Design the housing at the end of a drone's arm. It carries the motor on top and shelters the speed controller inside. Datum: rotor axis, at the height of the arm's axis.

- Arm: a 28.575 mm tube from the inner side, ending 48 mm short of the rotor axis. A 3 mm pin, 6 mm long, enters its top at 83 mm.
- Motor: its foot sits at +20 mm, with a 28 mm spigot 2 mm deep and four M4 threads at 45 degrees on a 35 mm circle. Its shaft end hangs down to +13. A ring 88 mm across turns from +24.5 upward and draws air in below.
- Motor leads: a grommet for a 14 mm hole in a 1.5 mm panel, 32.8 mm outward.
- Below: a round 88 mm cover at -22, with four M3 screws at 45 degrees on an 80 mm circle. The controller on it is 50 x 38 mm and reaches +6.

Three leads come through the arm. Thrust is 127 N, torque 4.4 N m. Spray everywhere. 800 a year.

One piece has to hold the tube, the motor and the cover true to each other, so I mill it from 6061. It is a cup open below, 88 mm across and 42 mm high, with 2 mm walls and a 2.5 mm deck. The top at +20 leaves 4.5 mm under the turning ring for its air. Inside, 7 mm remain between the controller and the shaft's end.

A 34 mm neck takes the tube 42 mm deep in a 28.7 mm bore. A slit and one M3 screw in a side ear pinch it, and a hole in the top takes the pin. A 22 mm passage carries the leads on and leaves a step that stops the tube. Three shallow grooves cross the neck above and below. At the one farthest from the rotor the thrust makes 9 N m; counting only a 31 mm ring, that is 12 MPa.

The deck has the spigot's bore, four 4.5 mm holes, and a recess that thins it to 1.5 mm for the grommet. Four 8 mm bosses take the cover's screws and clear the controller.

The part in OpenSCAD (millimetres):

```openscad
// Motor pod.

$fn = 96;
eps = 0.01;

TAP_DRILL_3 = 2.5;
PITCH_3 = 0.5;
CLEAR_3 = 3.4;
CLEAR_4 = 4.5;
LEAD_IN = 0.5;
SLIT = 1.5;
PRESS = 0.03;
DOWEL_D = 3;
DOWEL_HOLE = DOWEL_D - PRESS;
ARM_ANGLES = [45, 135, 225, 315];
SAW_D = 50;
SAW_NECK = 12.7;
SAW_OFF = SAW_NECK / 2 + 1.5;
EAR_HALF = 5;
EAR_R = 4.5;
EAR_OUT = 3.5;
EAR_BLEND = 6;
EAR_SEAT = 6.4;
OUTER_D = 34;
TUBE_BORE = 28.7;
POD_D = 88;
POD_WALL = 2;
POD_LOW = -22;
POD_TOP = 20;
POD_DECK = 2.5;
POD_FN = 180;
NECK_FROM = -90;
NECK_TO = -47;
NECK_SEAT = 42;
NECK_WAY = 22;
NECK_DOWEL = -83;
NECK_GROOVES = [-54, -64, -74];
GROOVE_W = 3.2;
GROOVE_L = 24;
GROOVE_Z = 15.5;
COVER_PCD = 80;
COVER_BOSS = 8;
COVER_THREAD = 8;
PHASE_AT = 32.8;
PHASE_HOLE = 14;
PHASE_SEAT = 18.5;
PHASE_PANEL = 1.5;
MOTOR_PCD = 35;
SPIGOT_D = 28;

function ear_y(d) = d / 2 + EAR_OUT;
function flank(d) = d / 2 + 0.2;

// Points along an arc, without its first one.
function arc(centre, r, from, to, steps = 32) =
    [for (i = [1 : steps])
        let (a = from + (to - from) * i / steps)
        centre + r * [cos(a), sin(a)]];

module on_pcd(pcd) {
    for (a = ARM_ANGLES) rotate(a) translate([pcd / 2, 0]) children();
}

module fillet_inner(r) {
    offset(r = -r) offset(delta = r) children();
}

module fillet_outer(r) {
    offset(r = r) offset(delta = -r) children();
}

module drilled(d, depth) {
    translate([0, 0, -depth]) cylinder(d = d, h = depth + eps);
}

module tapped_3(thread) {
    drilled(3, thread);
    drilled(TAP_DRILL_3, thread + 3 * PITCH_3);
}

// A bore with its lead-in.
module seat(d, depth) {
    drilled(d, depth);
    translate([0, 0, -LEAD_IN])
        cylinder(r1 = d / 2, r2 = d / 2 + LEAD_IN + eps, h = LEAD_IN + eps);
}

// What the slitting saw takes on its way from start to end.
module saw_slit(start, end) {
    hull() for (p = [start, end]) translate(p) circle(d = SAW_D);
}

// A sleeve with a rib along its pinched side.
module sleeve_section(d) {
    fillet_inner(EAR_BLEND) {
        circle(d = d);
        translate([0, -EAR_HALF]) square([ear_y(d) + EAR_R, 2 * EAR_HALF]);
    }
}

// In plan, what is cut from a rib to leave one round ear at the sleeve's mouth.
module ear_waste(d, mouth, end) {
    rise = flank(d) + EAR_BLEND - ear_y(d);
    run = sqrt(pow(EAR_R + EAR_BLEND, 2) - rise * rise);
    tilt = atan2(rise, run);
    foot = [mouth + EAR_R + run, flank(d)];
    polygon(concat(
        [[mouth - 1, ear_y(d)], [mouth - 1, d], [end, d], [end, flank(d)], foot],
        arc(foot + [0, EAR_BLEND], EAR_BLEND, -90, tilt - 180),
        arc([mouth + EAR_R, ear_y(d)], EAR_R, tilt, 180)
    ));
}

// Spot face, screw hole and slit of a pinch ear.
module pinch(d, mouth) {
    translate([mouth + EAR_R, ear_y(d), d]) {
        drilled(EAR_SEAT, d - EAR_HALF);
        drilled(CLEAR_3, d);
        drilled(3, 2 * d);
    }
    y = ear_y(d) + EAR_R + SAW_OFF;
    translate([0, 0, -SLIT / 2]) linear_extrude(SLIT)
        saw_slit([mouth - SAW_D / 2 - 2, y], [mouth + 6, y]);
}

module neck() {
    difference() {
        translate([NECK_FROM, 0, 0]) rotate([90, 0, 90])
            linear_extrude(NECK_TO - NECK_FROM + eps) sleeve_section(OUTER_D);
        translate([0, 0, -OUTER_D]) linear_extrude(2 * OUTER_D)
            ear_waste(OUTER_D, NECK_FROM, NECK_TO + 1);
    }
}

module plan() {
    fillet_inner(EAR_BLEND) {
        circle(d = POD_D, $fn = POD_FN);
        translate([NECK_TO, -flank(OUTER_D)]) square([-NECK_TO, 2 * flank(OUTER_D)]);
    }
}

module room() {
    fillet_outer(EAR_BLEND) difference() {
        circle(r = POD_D / 2 - POD_WALL, $fn = POD_FN);
        on_pcd(COVER_PCD) circle(d = COVER_BOSS);
    }
}

difference() {
    union() {
        mirror([0, 1, 0]) neck();
        translate([0, 0, POD_LOW]) linear_extrude(POD_TOP - POD_LOW) plan();
    }

    translate([0, 0, POD_LOW - eps])
        linear_extrude(POD_TOP - POD_DECK - POD_LOW + eps) room();

    mirror([0, 1, 0]) pinch(OUTER_D, NECK_FROM);

    translate([NECK_FROM, 0, 0]) rotate([0, -90, 0]) {
        seat(TUBE_BORE, NECK_SEAT);
        drilled(NECK_WAY, -NECK_FROM);
    }

    for (x = NECK_GROOVES, s = [0, 1])
        mirror([0, 0, s]) translate([x - GROOVE_W / 2, -GROOVE_L / 2, GROOVE_Z])
            cube([GROOVE_W, GROOVE_L, OUTER_D]);

    translate([NECK_DOWEL, 0, OUTER_D]) drilled(DOWEL_HOLE, OUTER_D);

    translate([0, 0, POD_TOP]) {
        seat(SPIGOT_D, POD_DECK + eps);
        on_pcd(MOTOR_PCD) drilled(CLEAR_4, POD_DECK + eps);
        translate([PHASE_AT, 0, 0]) {
            drilled(PHASE_HOLE, POD_DECK + eps);
            drilled(PHASE_SEAT, POD_DECK - PHASE_PANEL);
        }
    }

    translate([0, 0, POD_LOW]) on_pcd(COVER_PCD)
        rotate([180, 0, 0]) tapped_3(COVER_THREAD);
}
```
